- Needed: 2,000 a year, to close the underside of a drone's right rear arm and hold a signal lamp under its motor.
- Datum: the arm's hinge point; x runs out along the arm, heights from the joint line there. All in mm.
- Joint with the arm's upper half: a straight line falling 0.06 per mm. The upper half's beam widens from 7.2 at x = 0 to 10.4 at x = 13, narrows to 10 between x = 50 and x = 92, and ends in a round motor pod, 25.6 across, centred at x = 110.
- Three 1.7 screws go up into the upper half: one at x = 24, 1.9 ahead of the middle, and two at x = 113.5, 8.7 to each side. Their heads are 3.2 across.
- At the hinge the upper half has a full round root, 16.2 across, which ends at the hinge point. From there it runs inward and astern, its axis at 61.5° to the arm, and the cover must fit round it. Outward of that point, on the same axis, the upper half is a half dome, 16 across and 7 long.
- Lamp lens: 6 diameter, with an 8 flange inside, shining down at x = 110. Its board, 6 x 8.6 with corners rounded to 1, lies 2 above the flange's seat.
- Three 1.2 wires and a 0.4 pair run inside.
- The rotor lifts with up to 6.6 N.

With its three screws in, this cover turns the open upper half into a box, so it is PA6-GF30 with 1.2 mm walls. It is an open trough, and injection moulding forms it without slides.

The beam is about 7 mm deep below the joint, which leaves room for the wires. The screw heads sink into 3.4 mm counterbores and bear 1.2 mm under the joint, so a 5 mm screw keeps most of its length for the upper half. The 5.4 mm bosses run into the side walls.

Under the pod a tapered foot reaches down to 19 mm below the datum. Its 1.2 mm floor has a 6.1 mm hole: the lens drops in from above and its flange rests on the floor. The foot widens upward, so lens and board go in from the open side. At the board's height, 2 mm above the floor, the foot is 10.1 mm wide inside, and the board is 9.7 mm across its rounded corners, which leaves 0.2 mm all round. A foot 0.4 mm narrower would leave no play, and the board could jam before it reached its place.

At the hinge the end is a half dome, cut back by a 16.5 mm cylinder so that it clears the root.

CAD program (build123d, mm):

```python
"""Rear cover right."""

import functools
import math
from build123d import *

CLEAR = 1.9
DROOP = 0.06
POD_R = 12.8
REAR_L = 110
REAR_SWEEP = 33
REAR_AXIS = (REAR_SWEEP - 90) / 2      # half way between the arm open and folded forward
REAR_ROWS = [(0, 3.6, 6, -6), (13, 5.2, 7.6, -7.6), (50, 5.2, 4.4, -9.9), (92, 5, 0.2, -12), (104, 5, -1.6, -12.6)]
REAR_POD, REAR_FOOT, HIP_R = (-1, -13), -19, 8
POD_SCREW, POD_TURN, ARM_WALL = 9.4, 68, 1.2
REAR_ARM_SCREW = (24, -1.9)
CUT = Mode.SUBTRACT


def polar(r, angle):
    return r * math.cos(math.radians(angle)), r * math.sin(math.radians(angle))


def whole(half):
    """A plan from its half at positive x."""
    return [*half, *[(-x, y, r) for x, y, r in reversed(half)]]


def oblong(w, y0, y1, r=0.0):
    return whole([(w / 2, y0, r), (w / 2, y1, r)])


def outline(plan, plane=Plane.XY, inset=0.0, least=0.4):
    """The closed line through a plan's corners (anticlockwise), rounded by their radii and drawn in by inset; no radius falls under least."""
    corners, ends = [Vector(x, y) for x, y, _ in plan], []
    for k, (p, (_, _, r)) in enumerate(zip(corners, plan)):
        a, b = (p - corners[k - 1]).normalized(), (corners[(k + 1) % len(plan)] - p).normalized()
        turn = math.atan2(a.cross(b).Z, a.dot(b))
        inward = Vector(-a.Y - b.Y, a.X + b.X).normalized()
        p, way = p + inward * (inset / math.cos(turn / 2)), math.copysign(1, turn)
        r = max(r - way * inset, least) if r else 0
        run = r * abs(math.tan(turn / 2))
        ends.append([plane.from_local_coords(q) for q in (p - a * run, p + inward * (way * r * (1 / math.cos(turn / 2) - 1)), p + b * run)])
    edges = []
    for k, (first, middle, last) in enumerate(ends):
        if plan[k][2]:
            edges.append(Edge.make_three_point_arc(first, middle, last))
        edges.append(Edge.make_line(last, ends[(k + 1) % len(plan)][0]))
    return Wire(edges)


def tub(plan, *levels, at=Plane.XY, least=0.4):
    """A drafted solid of that plan, through levels of (height, inset)."""
    return Solid.make_loft([outline(plan, at.offset(z), inset, least) for z, inset in levels], ruled=True)


def prism(plan, z0, z1, at=Plane.XY):
    return Solid.extrude(Face(outline([(*p, 0)[:3] for p in plan], at.offset(z0))), at.z_dir * (z1 - z0))


def rib(w, y0, y1, root, tip, r=0.0, draft=1.0, at=Plane.XY):
    """A rib or a pocket's steel, of that size at its tip and wider at its root."""
    return tub(oblong(w, y0, y1, r), (root, -abs(tip - root) * math.tan(math.radians(draft))), (tip, 0), at=at)


def peg(spot, root, tip, d, draft=1.0, at=Plane.XY):
    """A boss or a cored hole, of diameter d at its tip and wider at its root."""
    base = Plane(at.from_local_coords((*spot, root)), x_dir=at.x_dir, z_dir=at.z_dir * (tip - root))
    if not draft:
        return Solid.make_cylinder(d / 2, abs(tip - root), base)
    return Solid.make_cone(d / 2 + abs(tip - root) * math.tan(math.radians(draft)), d / 2, abs(tip - root), base)


def pin(spot, z0, z1, d, at=Plane.XY):
    return peg(spot, z0, z1, d, 0, at)


def turned(*profile, at=Plane.XY):
    """A solid of revolution through (radius, height)."""
    return Solid.revolve(Face(Wire.make_polygon([at.from_local_coords((r, 0, z)) for r, z in profile])), 360, Axis(at.origin, at.z_dir))


def even(rows, count):
    """Rows at even steps, on curves that pass through the given ones without overshooting."""
    steps = [b[0] - a[0] for a, b in zip(rows, rows[1:])]
    rates = [[(v - u) / h for u, v in zip(a, b)] for a, b, h in zip(rows, rows[1:], steps)]
    slopes = [rates[0], *([2 * p * q / (p + q) if p * q > 0 else 0 for p, q in zip(a, b)] for a, b in zip(rates, rates[1:])), rates[-1]]
    out = []
    for i in range(count):
        x = rows[0][0] + i * sum(steps) / (count - 1)
        k = min(sum(r[0] <= x for r in rows), len(steps)) - 1
        t, h = (x - rows[k][0]) / steps[k], steps[k]
        out.append([(1 + 2 * t) * (1 - t) ** 2 * a + t * (1 - t) ** 2 * h * p + t * t * (3 - 2 * t) * b + t * t * (t - 1) * h * q
                    for a, b, p, q in zip(rows[k], rows[k + 1], slopes[k], slopes[k + 1])])
    return out


def along(azimuth, origin=(0, 0, 0)):
    """An upright plane that faces that way; its y is up."""
    return Plane(origin, x_dir=(*polar(1, azimuth + 90), 0), z_dir=(*polar(1, azimuth), 0))


AHEAD = along(-90)


def beam(rows, seam, side, wall=0.0):
    """An arm's upper (side 1) or lower half, running on past its seam; with wall, the room in it."""
    sections = []
    for x, half, top, bottom in even(rows, 15):
        z, past = seam - DROOP * x, 1 + wall
        high = ((top - z) if side > 0 else (z - bottom)) - wall
        r = min(3.6 - wall, 0.75 * (high + 0.6))
        foot, crest = half - wall + 0.05 * past, half - wall - 0.05 * high
        plan = [(foot, -past, 0), (crest, high, r), (-crest, high, r), (-foot, -past, 0)]
        sections.append(outline(plan, Plane((x, 0, z), x_dir=(0, side, 0), z_dir=(1, 0, 0))))
    return Solid.make_loft(sections)


def pod(length, seam, ends, side, wall=0.0):
    """The motor pod's upper or lower half, likewise."""
    z, r = seam - DROOP * length, POD_R - wall
    end = ends[side < 0] - side * wall * (1.25 if side > 0 else 1)
    edge = 0.5 if side > 0 else 1.2
    past = z - side * (2 + wall)
    return turned((0, past), (r + 0.07, past), (r - 0.03 * abs(end - z), end - side * edge), (r - edge - 0.2, end), (0, end), at=Plane((length, 0, 0)))


def below(line):
    """All that lies under a line of (x, z)."""
    return prism([(line[0][0], -60), (line[-1][0], -60), *reversed(line)], -90, 90, AHEAD)


REAR_RIM = [(-40, DROOP * 40), (180, -DROOP * 180)]
HIP_ON_ARM = along(REAR_AXIS - REAR_SWEEP)


def arm_screws(length, first):
    """Where an arm's cover is screwed on."""
    x, y = polar(POD_SCREW, POD_TURN)
    return [first, (length + x, y), (length + x, -y)]


def screw_seat(seam, spot):
    """The height at which the head of a cover's screw bears."""
    return round(seam - DROOP * spot[0] - ARM_WALL, 1)


def wall_bosses(length, first, seam, side, d, rooms):
    """Screw bosses that are joined to the wall beside them, and run on past the seam."""
    bosses = []
    for p, turn, room in zip(arm_screws(length, first), (180, POD_TURN - 90, -POD_TURN - 90), (rooms[0], rooms[1], rooms[1])):
        z = seam - DROOP * p[0]
        bosses.append(Pos(*p, 0) * Rot(0, 0, turn) * rib(d, -d / 2, 8, z + side * 16, z - side * 0.8, d / 2 - 0.3) & room)
    return bosses


def counterbores(length, first, seam):
    return [h for p in arm_screws(length, first) for z in [screw_seat(seam, p)] for h in (peg(p, z - 14, z, 3.4), pin(p, z, z + 3, CLEAR))]


def hip_dome(wall=0.0):
    r = HIP_R - wall
    return turned((0, 0 if not wall else -0.5), (r, 0 if not wall else -0.5), (r, 3 - wall * 0.4), (r - 2.5, 6.2 - wall), (0, 7 - wall), at=HIP_ON_ARM)


def rear_room(side, wall=ARM_WALL):
    rows = [(wall + 1, *REAR_ROWS[0][1:]), *REAR_ROWS[1:]]
    return [beam(rows, 0, side, wall), pod(REAR_L, 0, REAR_POD, side, wall), hip_dome(wall)]


def rear_foot(wall=0.0):
    """The lamp's foot; with wall, the room in it, which clears the board's corners by 0.2."""
    return turned((0, REAR_FOOT + wall), (5.8 - wall, REAR_FOOT + wall), (7.4 - wall, REAR_POD[1] + 0.4 + wall * 1.5), (0, REAR_POD[1] + 0.4 + wall * 1.5), at=Plane((REAR_L, 0, 0)))


@functools.cache
def make_rear_cover_left():
    """The arm's lower half, with the foot that holds the lamp."""
    with BuildPart() as part:
        add(beam(REAR_ROWS, 0, -1))
        add(pod(REAR_L, 0, REAR_POD, -1))
        add([hip_dome(), rear_foot()])
        add([*rear_room(-1), rear_foot(ARM_WALL)], mode=CUT)
        add(wall_bosses(REAR_L, REAR_ARM_SCREW, 0, -1, 5.4, rear_room(-1, 0.8)))
        add(below(REAR_RIM), mode=Mode.INTERSECT)
        add(pin((0, 0), -12, 0.45, 2 * HIP_R + 0.5, HIP_ON_ARM), mode=CUT)
        add(counterbores(REAR_L, REAR_ARM_SCREW, 0), mode=CUT)
        add(pin((REAR_L, 0), REAR_FOOT - 1, REAR_FOOT + 2, 6.1), mode=CUT)
    return part.part


piece = make_rear_cover_left()

with BuildPart() as part:
    add(piece)
    mirror(about=Plane.XZ, mode=Mode.REPLACE)

result = part.part
```
